A small rover carries its battery low down, across the body between the wheels. This part holds the pack and must come off downward when the pack is worn out. 150 a year.

Datum: the robot's centre, x across, z = 0 at the underside of the front and rear floors.

- Pack: 172 (x) x 76 x 42 mm, 1.02 kg, on foam with its underside at z = 2.7; foam also holds its ends.
- Two straps hold it down, with M3 screws at (±22, ±51.5).
- Floors: M4 screws from below at (±44, ±53.5); the floors reach x = ±57 and begin at y = ±46, but between x = ±32 only at y = ±61, which leaves room for the straps' feet.
- Four posts end at z = 0 at (±141, ±22), with M4 threads.
- Body skirts: inner faces at x = ±156.5, with M4 screws from outside at y = ±20, z = 26.
- At full lock the tyres reach y = ±53 near x = ±110.
- It takes the pack's 10 N and the knocks of 30 mm steps.

The pack has to be carried from below and released from outside, so this is a tray that hangs by screws a driver can reach: four into the floors, four into the posts and four through the skirts.

It is 1.5 mm 5052, laser-cut and folded, which needs no tool of its own at 150 a year. The base lies under the floors and laps them by 15 mm at their screws. Folded walls at y = ±48 stay 5 mm clear of the tyres. They stand 42 mm above the datum beside the pack's ends and fall to 12 mm further out, where only foam needs holding.

End tabs 60 mm wide meet the skirts and tie both sides of the body together. Clinch nuts sit in the tabs and at the strap screws, since 1.5 mm sheet is too thin for a good thread. Windows of 46 x 62 mm beyond the pack save weight; the end foam closes them.

The part in build123d (millimetres):

```python
"""Battery bay. Here z = 0 is the ground; the brief's datum, the underside of the floors, is at z = 58."""

import math
from typing import NamedTuple
from build123d import *

SIDES = (1, -1)
CLEAR = {2.5: 2.9, 3: 3.4, 4: 4.5}  # clearance holes
CLINCH_HOLE = {3: 4.2, 4: 5.4}


def tan(degrees):
    return math.tan(math.radians(degrees))


def both(*points):
    """The points and their mirror images in x."""
    return [(side * x, y) for x, y in points for side in SIDES]


def four(x, y):
    return both((x, -y), (x, y))


def symmetric(*half):
    """A whole outline from its +x half, given anticlockwise."""
    return [*half, *((-x, y) for x, y in reversed(half))]


PLATE_T = PANEL_T = 1.5  # the body's skirts; this tray
SKIRT_X = 158
SKIRT_SCREW_Y, SKIRT_SCREW_Z = 20, 84
FLOOR_UNDER = 58
FLOOR_X = 57
BAY_Y, BAY_WALL_Z, BAY_WALL_X, BAY_TAB_Y, BAY_TAB_Z = 48, (100, 70), (61, 149), 30, 94  # the walls fall away beyond the pack
BAY_UNDER = FLOOR_UNDER - PANEL_T
BAY_LAP = (46, 61)
BAY_SCREWS = four(44, 53.5)
BAY_WINDOW = (46, 62, 111)  # length, width, x: beyond the pack, and closed by the end foam
BAY_POSTS = four(141, 22)
BATTERY = (172, 76, 42)  # at its largest: fourteen 21700 cells in two layers, and their protection board
STRAP_X = 22
STRAP_SCREW_Y = 51.5


class Face2D(NamedTuple):
    """One flat face of a folded sheet: where it lies in the piece, and in the blank."""
    place: Location
    flat: Location


class Sheet:
    """Folded sheet: a base face and flanges, bent with an inside radius of one thickness."""
    K = 0.38

    def __init__(self, thickness, plane):
        self.t, self.base = thickness, Face2D(Location(plane), Location())
        self.faces, self.bends = [], []

    def setback(self, angle):
        """From the sharp outer corner to where the bend begins."""
        return 2 * self.t * tan(abs(angle) / 2)

    def allowance(self, angle):
        return math.radians(abs(angle)) * (1 + self.K) * self.t

    def flange(self, parent, a, b, angle):
        """Bends the edge a-b, which has the parent on its right. The new face's origin is the middle of the bend's end, and its y points away."""
        edge = Location(((a[0] + b[0]) / 2, (a[1] + b[1]) / 2, 0), (0, 0, math.degrees(math.atan2(b[1] - a[1], b[0] - a[0]))))
        start, axis_z = Face2D(parent.place * edge, parent.flat * edge), 2 * self.t if angle > 0 else -self.t
        self.bends.append((start, math.dist(a, b), angle, axis_z))
        return Face2D(start.place * Pos(Z=axis_z) * Rot(X=angle) * Pos(Z=-axis_z), start.flat * Pos(Y=self.allowance(angle)))

    def face(self, where, outline, holes=(), windows=(), opening=None):
        """holes: (diameter, places); windows: (width, height, places); opening: the outline of a window that a tab is folded from."""
        with BuildSketch() as sketch:
            Polygon(*outline, align=None)
            if opening:
                Polygon(*opening, align=None, mode=Mode.SUBTRACT)
            for diameter, places in holes:
                with Locations(*places):
                    Circle(diameter / 2, mode=Mode.SUBTRACT)
            for width, height, places in windows:
                with Locations(*places):
                    RectangleRounded(width, height, 5 if min(width, height) > 25 else 1, mode=Mode.SUBTRACT)
        self.faces.append((where, sketch.sketch))

    def folded(self):
        with BuildPart() as part:
            for where, sketch in self.faces:
                extrude(where.place * sketch, self.t, dir=Plane(where.place).z_dir)
            for start, length, angle, axis_z in self.bends:
                with BuildSketch(Plane(start.place * Pos(Z=self.t / 2) * Rot(X=90))):
                    Rectangle(length, self.t)
                revolve(axis=Axis((0, 0, axis_z), (math.copysign(1, angle), 0, 0)).located(start.place), revolution_arc=abs(angle))
        return part.part


def tab(width, length, end=None):
    """The outline of a flange, which may taper to its end."""
    return symmetric((width / 2, 0), ((end or width) / 2, length))


def bay_sheet():
    """The battery's closed tray. It lies across the robot, and its end tabs take the skirts. Twelve outside screws let it down when the pack, unplugged at the rear door, is worn out."""
    sheet = Sheet(PANEL_T, Plane.XY.offset(BAY_UNDER))
    back = sheet.setback(90)
    wall_y, tab_x, (x0, x1) = BAY_Y - back, SKIRT_X - PLATE_T - back, BAY_WALL_X
    wing = [(FLOOR_X, BAY_LAP[1]), (FLOOR_X, wall_y - 2), (x0, wall_y - 2), (x0, wall_y), (x1, wall_y), (x1, BAY_TAB_Y), (tab_x, BAY_TAB_Y)]
    sheet.face(sheet.base, symmetric(*((x, -y) for x, y in wing), *reversed(wing)),
               [(CLEAR[4], BAY_SCREWS + BAY_POSTS), (CLINCH_HOLE[3], four(STRAP_X, STRAP_SCREW_Y))], [(*BAY_WINDOW[:2], both((BAY_WINDOW[2], 0)))])
    half, (high, low) = (x1 - x0) / 2, (z - BAY_UNDER - back for z in BAY_WALL_Z)
    wall = [(-half, 0), (half, 0), (half, low), (BATTERY[0] / 2 - x0 - half, high), (-half, high)]
    for side in SIDES:
        for end in SIDES:
            a, b = sorted((side * x0, side * x1))[::end]
            sheet.face(sheet.flange(sheet.base, (a, end * wall_y), (b, end * wall_y), 90), [(side * end * x, y) for x, y in wall][::side * end])
    for side in SIDES:
        end_tab = sheet.flange(sheet.base, (side * tab_x, side * BAY_TAB_Y), (side * tab_x, -side * BAY_TAB_Y), 90)
        sheet.face(end_tab, tab(2 * BAY_TAB_Y, BAY_TAB_Z - BAY_UNDER - back), [(CLINCH_HOLE[4], both((SKIRT_SCREW_Y, SKIRT_SCREW_Z - BAY_UNDER - back)))],
                   [(24, 20, [(0, 19)])])
    return sheet


result = bay_sheet().folded()
```
